Under the oven of a commercial gas range, one support must keep the gas jet and the far end of a straight tube burner in line. Measured from the box floor and from the support's front face, the jet's M12 shank, 20 mm long and clamped by a locknut, sits at a height of 51.5 mm at the front; the burner's foot rests at a height of 30.5 mm, from 554.5 to 579.5 mm back, with a 4.8 mm sheet screw at 569.5 mm. The floor is 1.5 mm ferritic stainless with 32 mm air holes on lines 60 mm to each side of the burner, which must stay open; the burner weighs about 1 kg, the support reaches 150 °C, and 2,000 are needed a year.

The jet must point down the burner, so both supports belong on one piece: their distance and heights then come from one laser-cut blank and three bends, not from two separately welded brackets.

It is a strip of 430 stainless, 1.5 mm thick, which matches the floor it is welded to and bears 150 °C without a coating. The strip is 36 mm wide. Its edges lie 18 mm from the axis, and the air holes begin at 44 mm, so they stay open.

The front wall rises to 69.5 mm, 18 mm above the jet's axis, which gives the locknut a full seat round the 12.5 mm hole. At the rear the strip steps up to 30.5 mm and runs back 28 mm under the burner's foot. A 3.7 mm hole there takes the sheet screw's thread directly, so no nut is needed under the step.

The part in CadQuery (millimetres):

```python
"""Burner holder."""

import cadquery as cq

BASE_Z = 152
SHEET = 1.5
FLOOR_Z = BASE_Z + SHEET
CORE = 3.7
OVEN_BURNER_Z = 205
HOLDER_Y = 56
MOUTH_GAP = 18
OVEN_BURNER_L = 535
OVEN_MOUTH_Y = HOLDER_Y + SHEET + MOUTH_GAP
OVEN_END_DROP = 21
END_SCREW = 15

rise, rear = OVEN_BURNER_Z - FLOOR_Z, OVEN_MOUTH_Y - HOLDER_Y + OVEN_BURNER_L
step = rise - OVEN_END_DROP - SHEET

# Folded sheet, drawn with sharp corners
holder = (
    cq.Workplane("YZ")
    .polyline([
        (0, rise + 18),
        (0, 0),
        (rear, 0),
        (rear, step),
        (rear + 28, step),
        (rear + 28, step + SHEET),
        (rear - SHEET, step + SHEET),
        (rear - SHEET, SHEET),
        (SHEET, SHEET),
        (SHEET, rise + 18),
    ])
    .close()
    .extrude(18, both=True)
)

# Bends with an inside radius of the sheet's thickness
inside = [(SHEET, SHEET), (rear - SHEET, SHEET), (rear, step)]
outside = [(0, 0), (rear, 0), (rear - SHEET, step + SHEET)]
for corners, radius in [(inside, SHEET), (outside, 2 * SHEET)]:
    for y, z in corners:
        holder = holder.edges(cq.selectors.NearestToPointSelector((0, y, z))).fillet(radius)

# Hole for the jet's shank in the front, screw hole in the rear tab
holder = (
    holder
    .copyWorkplane(cq.Workplane("XZ", origin=(0, 0, rise)))
    .circle(12.5 / 2)
    .cutBlind(-SHEET)
    .copyWorkplane(cq.Workplane("XY", origin=(0, rear + END_SCREW, step)))
    .circle(CORE / 2)
    .cutBlind(SHEET)
)

result = holder
```
